- A hard stop for two robot joints, one at each: 2,000 a year.
- It sits in a 10 H7 hole through an aluminium cheek 16 thick, and reaches across a 2 mm gap into an 11 mm wide arc groove in the next link.
- Depths count from the cheek's inner face, radii from the joint's axis.
- Shoulder: hole at radius 44; groove 4 deep; a gear ring of radius 45 fills the cheek's recess from 6.5 outward. Peak torque 90 N m.
- Elbow: hole at radius 34; groove 5.5 deep; a hub flange of radius 34.5 lies from 5 outward. Here the cheek is pocketed: it is 5 thick under the flange, 7 just outside it, and 16 only in its rim, beyond radius 37. Peak torque 36 N m.
- Ring and flange go in after the peg, from the outside.
- It must not work loose under repeated blows.

At the shoulder the peg takes 90 / 0.044 = 2,045 N. The force acts about 3.6 mm outside the cheek, which bends a 10 mm peg with 2,045 x 3.6 / 98 = 75 MPa. That is light work for 42CrMo4.

In both places a ring or flange overlaps the hole, so the peg has a step. Its first 12 mm are round. Beyond that, the tail is cut back to 1.2 mm past the axis, which clears the gear ring by about 0.2 mm. The ring or flange then lies over the step and keeps the peg in, while the tail still bears in the outer part of the hole. At the elbow, from 7 mm outward, only the tail's back bears, in the rim.

The 12 mm suits both joints. The peg enters the grooves by 3.6 and 5.1 mm, and stays 0.4 mm off either floor.

It is turned 0.03 mm oversize for a press fit and 21 mm long, the step is milled, and the peg is blackened.

CAD program (FreeCAD, mm):

```python
"""Stop peg, from its end in the groove at z = 0, with z outward. The cheek's inner face lies at z = 5.6 at the shoulder and 7.1 at the elbow.
The flat faces +x, toward the joint's axis. The tail bears in the outer part of the hole; the gear or hub lies over the step and keeps the peg in."""

import FreeCAD as App
import Part
from FreeCAD import Vector

STOP_PEG, PEG_STEP, PEG_FLAT = 10, 12, 1.2  # diameter, length of the round part, and how far past the axis its tail is cut back

peg = Part.makeCylinder((STOP_PEG + 0.03) / 2, 21)  # twice IT7 over its seat
peg = peg.makeChamfer(0.5, [e for e in peg.Edges if isinstance(e.Curve, Part.Circle)])
peg = peg.cut(Part.makeBox(STOP_PEG, 2 * STOP_PEG, PEG_STEP, Vector(-PEG_FLAT, -STOP_PEG, PEG_STEP)))

result = peg
Part.show(result)
```
